A vacuum gripper for car bumpers has two long rails of aluminium tube, 30 mm outside with a 2 mm wall. They run across the front of a plate 10 mm thick. Each rail is held at two places, so a gripper needs four of these holders and we need 1,200 a year.

The rail's axis lies 20 mm in front of the plate. The plate can be drilled and tapped where you need it, but only from the rail's side. Fitters must be able to loosen the holder, slide or turn the rail, and fix it again with a hex key, without taking anything off the plate. The tube must not be dented or drilled.

Frame and moulding together weigh about 13 kg and hang some 210 mm ahead of the rails. With the arm's swing counted as double weight, each holder sees about 120 N.

Fixing to the plate and gripping the tube have to be separate here, so the block gets a foot on one side of the bore and a jaw on the other.

I saw it from 40 mm square 6061-T6 bar, 63 mm long. Half the bar's thickness puts the bore 20 mm above the plate without any milling of the outside. The bore is 30.3 mm and grips the tube over 40 mm of length, which spreads the pressure on the thin wall. The tube's own 30 mm would leave no play: the rails are painted, measure about 30.1 mm and wouldn't slide or turn in the loosened jaw. The jaw easily closes over the 0.2 mm. A 2 mm slit opens the jaw, and one M6 screw, 22 mm from the bore's axis, draws it shut.

Two M6 screws hold the foot, 24 mm out on the other side and 22 mm apart. Their heads are sunk and face forward, and they stay tight while the rail is moved. The bore and the slit come last, after drilling and tapping. The block is then tumbled and painted, with the bore and the M6 thread plugged to keep the paint out.

CAD program (build123d, mm):

```python
"""Rail clamp. The origin is on the rail's axis, z points forward, and the plate's face is at z = -20."""

import math
from typing import NamedTuple
from build123d import *

class Screws(NamedTuple):
    """A screwed joint: places in the joint face, thread, screw length and the thickness that is clamped."""
    places: tuple
    size: int
    length: int
    grip: float

    @property
    def depth(self):
        return self.length - self.grip + 2 * PITCH[self.size]


def up(z, x=0, y=0):
    return Plane((x, y, z), (1, 0, 0), (0, 0, 1))


def ahead(x, y=0, z=0):
    return Plane((x, y, z), (0, 0, -1), (1, 0, 0))


PITCH = {3: 0.5, 4: 0.7, 5: 0.8, 6: 1, 8: 1.25, 10: 1.5, 12: 1.75, 16: 2, 20: 2.5, 24: 3}
CLEARANCE = {3: 3.4, 4: 4.5, 5: 5.5, 6: 6.6, 8: 9, 10: 11, 12: 13.5, 16: 17.5, 20: 22, 24: 25}
COUNTERBORE = {4: 8, 5: 10, 6: 11, 8: 15, 10: 18, 12: 20, 16: 26, 20: 33}
CENTRE = ((0, 0),)
LEAD = 0.5
FRAME_TUBE = 30
CLAMP_BAR = 40
CLAMP_EAR = 30
CLAMP_SLIT = 2
CLAMP_PLAY = 0.3  # lets a painted tube slide and turn in the loosened jaw
CLAMP_SCREW = Screws(CENTRE, 6, 30, 14)
CLAMP_SCREW_OFFSET = 22
RAIL_CLAMP_SCREWS = Screws(((-11, -24), (11, -24)), 6, 40, 31)
RAIL_CLAMP_FOOT = 33


def post(d, z0, z1, places=CENTRE, at=Plane.XY, draft=0, mode=Mode.ADD):
    """Round bosses or holes, d across at z1; with draft they widen toward z0."""
    root = d / 2 + abs(z1 - z0) * math.tan(math.radians(draft))
    way = Plane((0, 0, z0), (1, 0, 0), (0, 0, z1 - z0))
    one = Solid.make_cone(root, d / 2, abs(z1 - z0), way) if draft else Solid.make_cylinder(d / 2, abs(z1 - z0), way)
    add([at * Pos(*p) * one for p in places], mode=mode, clean=False)


def block(x, y, z, at=Plane.XY, mode=Mode.ADD):
    add(at * Solid.make_box(x[1] - x[0], y[1] - y[0], z[1] - z[0], Plane((x[0], y[0], z[0]))), mode=mode)


def spun(points, at=Plane.XY):
    """The outline (radius, z), revolved."""
    return at * Solid.revolve(Face(Wire.make_polygon([(r, 0, z) for r, z in points])), 360, Axis.Z)


def sink(at, outline, places):
    tool = spun(outline)
    add([at * Pos(*p) * tool for p in places], mode=Mode.SUBTRACT, clean=False)


def drilled(at, d, depth, places=CENTRE):
    post(d, -depth, 1, places, at, mode=Mode.SUBTRACT)


def bored(at, d, depth, places=CENTRE):
    """A seat with a lead-in chamfer."""
    sink(at, [(0, -depth), (d / 2, -depth), (d / 2, -LEAD), (d / 2 + 2 * LEAD, LEAD), (0, LEAD)], places)


def cleared(at, screws, counterbore=0):
    """Clearance holes from the joint face up to the heads, and counterbores above them."""
    r, head = CLEARANCE[screws.size] / 2, COUNTERBORE.get(screws.size, 0) / 2
    top = [(r, screws.grip), (head, screws.grip), (head, screws.grip + counterbore)] if counterbore else [(r, screws.grip + 1)]
    sink(at, [(0, -1), (r, -1), *top, (0, top[-1][1])], screws.places)


JAW_SCREW_FACE = up(-CLAMP_SLIT / 2, 0, CLAMP_SCREW_OFFSET)


def jaw(at):
    """A bore along x, slit toward y, that a screw along z draws shut."""
    half = CLAMP_BAR / 2
    screw_face = Plane(at.location * JAW_SCREW_FACE.location)
    bored(Plane(at.location * ahead(half).location), FRAME_TUBE + CLAMP_PLAY, CLAMP_BAR)
    block((-half, half), (0, CLAMP_EAR), (-CLAMP_SLIT / 2, CLAMP_SLIT / 2), at, Mode.SUBTRACT)
    cleared(screw_face, CLAMP_SCREW, 10)
    drilled(screw_face, CLAMP_SCREW.size, half)


half = CLAMP_BAR / 2
with BuildPart() as part:
    block((-half, half), (-RAIL_CLAMP_FOOT, CLAMP_EAR), (-half, half))
    jaw(Plane.XY)
    cleared(up(-half), RAIL_CLAMP_SCREWS, 10)

result = part.part
```
